- Deck on which a quadcopter's 190 g battery lies. Nothing may stand above its upper face.
- Datum: plate centre, x aft, z = 0 at the underside.
- It rests on two upright side plates, 1.5 mm thick, inner faces 28 mm apart. Their seats are at z = 0.
- Each side plate has upstands from x = ±9.6 to ±23, up to z = 2, and end faces at x = ±35.05. Beyond these, notches 1.05 mm high start at z = 0 and run about 2 mm further.
- The side plates are closed onto it from left and right and then screwed together.
- A cross bar passes 0.5 mm below it at x = 0.
- Load: 15 N, down or forward. The straps pull on the side plates.
- Number needed: 3,000 a year.

With no screw head allowed on top, the side plates themselves have to hold the deck. I make it from 2 mm carbon-epoxy, listed as phenolic laminate, the shop's nearest grade, flush with the upstands, and rout it.

Between the upstands' inner faces it is 28.08 mm wide, 0.04 mm over the bay on each side, so closing the pod pinches it. Elsewhere it widens to 32 and 34 mm and lies on the seats. The step edges fit round the upstands with 0.05 mm of play and take the forward load. At each corner a tongue, 1 mm thick and 1.5 mm long, enters a notch and keeps the plate from lifting.

Four slots of 28 x 4 mm save about 1.3 g. They leave 14 mm of plate along each slot line. With 15 N at mid-width the bending there is 7.5 x 7.7 = 58 N mm, or 6 MPa. Round reliefs clear the inner corners, and lead-ins of 0.5 mm guide the side plates on.

CAD program (build123d, mm):

```python
"""Top plate."""

from build123d import *

PLATE_T = 2
RELIEF_R = 0.8  # rounds the inside corner beside each tongue
PLAY, LEAD_IN = 0.05, 0.5  # on each side of a tab or tongue in its slot
PINCH = 0.04  # between the upstands the plate is that much wider than the bay on each side, so that the pod screws clamp it
BAY = 28  # standard 28 mm camera bay
TOP_L, TOP_W, TOP_MID_W, TOP_R = 70, 32, 34, 1.2
TAB_FROM, TAB_TO = 9.6, 23
CATCH_L, CATCH_W, CATCH_T = 1.5, 3, 1  # flat tongues at the top plate's corners, under the side plates' shoulders
TOP_SLOT_X, TOP_SLOT_Y, TOP_SLOT_L, TOP_SLOT_W = 15.8, 6.3, 28, 4
TOP_RELIEF_R = 1
QUADRANTS = [(1, 1), (-1, 1), (-1, -1), (1, -1)]


def four(x, y):
    return [(sx * x, sy * y) for sx, sy in QUADRANTS]


def mirrored(corners):
    return [(-x, y, r) for x, y, r in reversed(corners)]


def all_round(quarter):
    """The whole outline from the corners of its first quadrant."""
    half = quarter + mirrored(quarter)
    return list(dict.fromkeys(half + [(-x, -y, r) for x, y, r in half]))


def outline(corners):
    """A sketch through corners (x, y, radius)."""
    with BuildSketch() as sketch:
        Polygon(*[c[:2] for c in corners], align=None)
        for x, y, radius in corners:
            if radius:
                fillet(sketch.vertices().sort_by_distance((x, y, 0))[0], radius)
    return sketch.sketch


def lead_in(x, y, way):
    """The two corners of a chamfer on a tab that points along +y; way is the side in x on which the tab lies."""
    return [(x, y - LEAD_IN, 0), (x + way * LEAD_IN, y, 0)][::-way]


NECK = BAY / 2 + PINCH

near, far, end, edge = TAB_FROM - PLAY, TAB_TO + PLAY, TOP_L / 2, TOP_W / 2
side = [*lead_in(far, edge, 1), (far, NECK, 0), (near, NECK, 0), *lead_in(near, TOP_MID_W / 2, -1)]
tongue = [(end, edge - CATCH_W, RELIEF_R), (end + CATCH_L, edge - CATCH_W, 0), *lead_in(end + CATCH_L, edge, -1)]
with BuildPart() as plate:
    extrude(outline(all_round([(end, edge, TOP_R)] + side)), PLATE_T, dir=(0, 0, 1))
    extrude(outline(all_round(tongue + side)), CATCH_T, dir=(0, 0, 1))
    with BuildSketch():
        with Locations(*four(TOP_SLOT_X, TOP_SLOT_Y)):
            SlotOverall(TOP_SLOT_L, TOP_SLOT_W)
        with Locations(*four(near + TOP_RELIEF_R, NECK), *four(far - TOP_RELIEF_R, NECK)):
            Circle(TOP_RELIEF_R)
    extrude(amount=PLATE_T, mode=Mode.SUBTRACT)

result = plate.part
```
